Service staff identify a server card by a code they can read from above, and a clear place for it is the top of its heat sink. This part carries that code.

- The surface is ten parallel fin tips at 4.1 mm pitch, 37.8 mm across in all and 35.5 mm long. Each tip is 0.9 mm wide with edges rounded to 0.2 mm.
- Printed area needed: at least 10 x 34 mm.
- Cover less than half the fins' length, so that most of the channels stay open on top.
- The tips are 12.9 mm above the board, and nothing may pass 14.47 mm.
- The sink can reach 110 °C, with air moving along the fins at up to 2 m/s.
- 100,000 a year, printed later with varying data.

The label has to bridge open channels, so it needs a film that stays flat between fins. Self-adhesive polyester, 0.1 mm thick, does this and stands the heat. It brings the top to 13.0 mm.

It is 38 mm long and lies across the fins, so all ten tips hold it. Its 13 mm width covers 37% of the fins' length and leaves a margin round the printed area. The rounded tips offer only about 0.5 mm of flat each, so the glued area is roughly 10 x 0.5 x 13 = 65 mm². That is the weak point, and adhesion after hot running needs a test.

The blank is die-cut from a roll. Its corners have a 1.5 mm radius, because a square corner in moving air lifts first.

The model, in CadQuery:

```python
"""Sink label, a die-cut blank. z = 0 is its glued underside, on the fin tips 12.9 mm above the board; x runs along the fins."""

import cadquery as cq

LABEL_T, LABEL_R = 0.1, 1.5
SINK_LABEL = (13, 38)
size = SINK_LABEL
radius = LABEL_R
thickness = LABEL_T

result = (
    cq.Workplane("XY")
    .rect(*size)
    .extrude(thickness)
    .edges("|Z")
    .fillet(radius)
)
```
